A push button on an actuator's cover frees a gear far below it. This rod joins the two. Heights count from the gear's hub at rest.

- Gear hub: 5.9 mm across, turning at up to 200 rpm, pushed up by 5 to 12 N. Its 3 mm pin stands 2 mm above it.
- Passes a 6.4 mm hole at 0 to 2.5 mm, and a funnel whose narrow end, 6.9 mm, is at 5.7 mm.
- Cover's gland: 6.6 mm bore from 31.1 mm up; its lower face limits the rise.
- The button is welded in at 36.4 mm with a peg 3.34 mm thick and 4 mm long.
- Stroke: 5.2 mm down. Then a 10° twist must latch it behind a cover hook, 10 to 13 mm from the axis, with its lowest edge at 26.9 mm.
- Assembled from below the cover, 10,000 times a year.

Its foot rubs on a turning steel hub, so the rod is acetal, which slides well and can be welded to a button of the same plastic.

The rod is a tube, 36.4 mm long, which keeps the wall even. Its 3.6 mm mouth passes over the gear's pin as it goes down. Outside it tapers from 5.8 mm near the foot to 6.4 mm at the collar, so it draws from the mould and runs free in the plate.

A 9.6 mm collar meets the gland's lower face and sets the top position. From it an arm reaches out to 13 mm, with a tooth 0.8 mm high. With the rod right down, the tooth passes 0.2 mm under the hook; the twist takes it across, and the spring lifts it behind. The tooth's sloping flank lets a twist back release it.

The part in build123d (millimetres):

```python
"""Release rod. Heights here count from 49.5 mm below the gear's hub at rest, so the foot is at z = 49.5."""

from build123d import *

PLATE_Z = 49.5
ROD_D = 6
ROD_COLLAR = 80.6
ROD_WAIST = 76
ROD_TOP = 85.9
ROD_GLAND = 6.6
LOCK_R = (10, 13)
LOCK_T = 2.2
LOCK_TOOTH = 0.8


def outline(points, radius=0, inset=0):
    """A polygon with rounded corners, drawn in by inset."""
    with BuildSketch() as shape:
        Polygon(*points, align=None)
        if inset:
            offset(amount=-inset, kind=Kind.INTERSECTION)
        if radius:
            fillet(shape.vertices(), radius)
    return shape.sketch


def circle(d, at=(0, 0)):
    return Pos(*at) * Face(Wire.make_circle(d / 2))


def drafted(sketch, z0, z1, angle=0):
    """The sketch extruded from z0 to z1; its sides lean in by angle on the way."""
    solids = [Solid.extrude(Pos(0, 0, z0) * face, (0, 0, z1 - z0)) for face in sketch.faces()]
    if angle:
        start = Plane((0, 0, z0), z_dir=(0, 0, z1 - z0))
        solids = [s.draft([f for f in s.faces() if abs(f.normal_at().Z) < 0.01], start, angle) for s in solids]
    return solids[0] if len(solids) == 1 else Compound(solids)


def turned(*profile):
    """Points (r, z) revolved about z."""
    return Solid.revolve(Face(Wire.make_polygon([(r, 0, z) for r, z in profile])), 360, Axis.Z)


def along_x(points, x0, x1):
    """Points (y, z) extruded along x."""
    return Plane.YZ * drafted(outline(points), x0, x1)


r, top, under = ROD_D / 2, ROD_COLLAR, ROD_COLLAR - LOCK_T
with BuildPart() as rod:
    add(turned((0, PLATE_Z), (r - 0.35, PLATE_Z), (r - 0.1, PLATE_Z + 0.5), (r + 0.2, under), (r + 0.2, top), (r + 0.15, ROD_TOP - 0.2), (r, ROD_TOP), (0, ROD_TOP)))
    add(drafted(circle(ROD_GLAND + 3) + outline([(0, -4.5), (8.5, -1.5), (LOCK_R[1], -1.5), (LOCK_R[1], 1.5), (0, 4.5)]), top, under, -1))
    add(along_x([(-1.5, top), (-1.5, top + LOCK_TOOTH), (-1.2, top + LOCK_TOOTH), (0.2, top)], *LOCK_R))
    add(turned((0, PLATE_Z), (1.8, PLATE_Z), (1.55, ROD_WAIST), (1.68, ROD_TOP), (0, ROD_TOP)), mode=Mode.SUBTRACT)

result = rod.part
```
